- Closes the far end of an oil-filled conveyor drum and passes the gearbox's torque to the shell.
- Datum: outer face, z = 0, z inward.
- Shell: mouth at z 11, outside 112.4 mm, bore 109 mm for 31 mm.
- Bearing 42 × 12 mm from z 4, its outer ring turning with the housing. Oil seal 35 × 7 mm behind it. Shaft 20 mm.
- Rubber deflector, 49.4 mm outside when free, in front of the bearing.
- Ring gear: 102.7 mm outside, end at z 8, where it is 100.2. Six notches, 4 mm wide and 10 deep, at 30° and every 60°. Four barbs, 104.2 mm across, at z 18.6 to 22.1.
- A fixed hub ends at z 28.
- M8 × 1 taper plug for oil.
- Load: 1,000 N at the bearing; 42 Nm, 105 at stall. Oil at 80 °C, 0.3 bar.
- 20,000 a year.

Torque enters at the ring gear's notches and leaves through the shell's bore. A die casting in A380 gives the six ribs for this almost free: 4 mm thick at the foot, drafted 2°, and reaching z 18, as deep as the notches go. They also stiffen the 4.5 mm end wall round the bearing.

The seats are turned. The bearing's is 41.98 mm, tight because the outer ring turns. At 80 °C the aluminium outgrows the steel ring by about 0.025 mm, which takes up the whole 0.02 mm of grip, so retaining compound must hold the ring as well. The skirt is 0.09 mm over the shell's bore. Since a press fit alone could slip at stall, a shallow band from z 17 to 25 holds retaining compound, and an O-ring groove at z 30 keeps oil from it.

Inside, a 103 mm seat centres the ring gear with 0.15 mm of clearance a side, and a groove 4.15 mm wide catches its barbs. The hub stops at z 26, 2 mm short of the fixed one. A cast boss gives the oil plug its thread length, and a countersink lets it end flush.

The part in build123d (millimetres):

```python
"""Drive housing, for the drum's far end. make_end_housing() builds what the housings at both ends share; the ring gear's seat and the oil port are then cut."""

from math import cos, radians, sin, tan
from build123d import *

END_D = 112.4
SEAT_D = 109
SEAT_GRIP = 0.09
BOND_AT, BOND_L, BOND_D = 17, 8, 108.9  # band of retaining compound between the pressed lands, on the O-ring's dry side
GROOVE_W = 2
GROOVE_H = 1.15
SKIRT_RING_AT = 30
RIM_L, RIM_R, FACE_D, FACE_STEP = 11, 3, 104, 0.5
RECESS_D, RECESS_L = 49, 4
HOUSING_L, END_WALL, SKIRT_BORE, SKIRT_DRAFT = 40, 4.5, 100.6, 1.5
HUB_D, HUB_L, HUB_HOLE = 43, 26, 25
RIBS, RIB_ANGLE, RIB_T, RIB_TOP = 6, 30, 4, 18
RING_SEAT, CATCH_D, CATCH_AT, CATCH_W = 103, 104.6, 22.5, 4.15  # the ring gear's seat, and the groove for its barbs
PLUG_R = 39
PLUG_ANGLE = 0
PLUG_D = 8
PLUG_BOSS = 10
PLUG_SINK = 13
CAST_DRAFT, DRAFT = 2, 0.6
SKIRT_R = (SEAT_D + SEAT_GRIP) / 2
BOND = (SKIRT_R, BOND_AT + BOND_L), (BOND_D / 2, BOND_AT + BOND_L - 0.5), (BOND_D / 2, BOND_AT + 0.5), (SKIRT_R, BOND_AT)
MAIN_BEARING = 20, 42, 12, 27  # ISO 15, 6004
BEARING_SEAT = 41.98
SEAL_D, SEAL_W, SEAL_AT = 35, 7, 16.5  # DIN 3760
RING_BORE = 94.6
DOWN = (Align.CENTER, Align.CENTER, Align.MAX)
FLIP = Rot(180, 0, 0)


def polar(r, angle):
    return r * cos(radians(angle)), r * sin(radians(angle))


def lean(depth, angle=DRAFT):
    return depth * tan(radians(angle))


def half_section(*points):
    """The (radius, z) outline of a round piece."""
    with BuildSketch(Plane.XZ) as section:
        Polygon(*points, align=None)
    return section.sketch


def groove_section(d, z):
    """An O-ring's groove, in the piece inside or outside the sealed diameter."""
    with BuildSketch(Plane.XZ) as section:
        with Locations((d / 2, z)):
            Rectangle(2 * GROOVE_H, GROOVE_W)
    return section.sketch


def make_end_housing():
    bearing, shoulder = BEARING_SEAT / 2, RECESS_L + MAIN_BEARING[2]
    mouth = SKIRT_BORE / 2 + lean(HOUSING_L - END_WALL, SKIRT_DRAFT)
    with BuildPart() as housing:
        with BuildSketch(Plane.XZ) as cup:
            Polygon((0, 0), (FACE_D / 2, 0), (FACE_D / 2 + FACE_STEP, FACE_STEP), (END_D / 2, FACE_STEP), (END_D / 2, RIM_L),
                    (SKIRT_R, RIM_L), (SKIRT_R, HOUSING_L - 2), (SKIRT_R - 0.5, HOUSING_L), (mouth, HOUSING_L), (SKIRT_BORE / 2, END_WALL),
                    (RECESS_D / 2 + 5, END_WALL), (bearing + 5, 2 * END_WALL), (HUB_D / 2, HUB_L), (0, HUB_L), align=None)
            fillet(cup.vertices().group_by(Axis.X)[-1].sort_by(Axis.Y)[0], RIM_R)
            fillet(cup.vertices().filter_by_position(Axis.Y, END_WALL, 2 * END_WALL), 1.5)
        revolve(axis=Axis.Z)
        # ribs, which also take the ring gear's drive
        with BuildSketch(Plane.XY.offset(END_WALL)):
            with PolarLocations(mouth / 2 + 3, RIBS, RIB_ANGLE):
                Rectangle(mouth - 4, RIB_T)
        extrude(amount=RIB_TOP - END_WALL, taper=CAST_DRAFT)
        # cored boss for the oil port
        with BuildSketch(Plane.XY.offset(END_WALL)):
            with Locations(polar(PLUG_R, PLUG_ANGLE)):
                Circle(PLUG_D)
        extrude(amount=PLUG_BOSS - END_WALL, taper=2 * CAST_DRAFT)
        with Locations((*polar(PLUG_R, PLUG_ANGLE), PLUG_BOSS)):
            Cone(PLUG_D / 2 - 1.3, PLUG_D / 2 - 0.9, PLUG_BOSS - 3, align=DOWN, mode=Mode.SUBTRACT)
        # seats of deflector, bearing and oil seal
        revolve(half_section((0, 0), (RECESS_D / 2, 0), (RECESS_D / 2, RECESS_L), (bearing + 0.5, RECESS_L), (bearing, RECESS_L + 0.5),
                             (bearing, shoulder), (SEAL_D / 2 + 0.5, shoulder), (SEAL_D / 2, SEAL_AT), (SEAL_D / 2, SEAL_AT + SEAL_W),
                             (HUB_HOLE / 2, SEAL_AT + SEAL_W), (HUB_HOLE / 2, HUB_L), (0, HUB_L)), Axis.Z, mode=Mode.SUBTRACT)
        revolve(groove_section(SEAT_D, SKIRT_RING_AT), Axis.Z, mode=Mode.SUBTRACT)
        revolve(half_section(*BOND), Axis.Z, mode=Mode.SUBTRACT)
    return housing.part


with BuildPart() as housing:
    add(make_end_housing())
    revolve(half_section((RING_BORE / 2, CATCH_AT - CATCH_W), (CATCH_D / 2, CATCH_AT - CATCH_W), (CATCH_D / 2, CATCH_AT),
                         (RING_SEAT / 2, CATCH_AT), (RING_SEAT / 2, HOUSING_L), (RING_BORE / 2, HOUSING_L)), Axis.Z, mode=Mode.SUBTRACT)
    with Locations(Pos(*polar(PLUG_R, PLUG_ANGLE)) * FLIP):  # sunk, so that the taper plug ends flush
        CounterSinkHole(PLUG_D / 2, PLUG_SINK / 2, counter_sink_angle=90)

result = housing.part
```
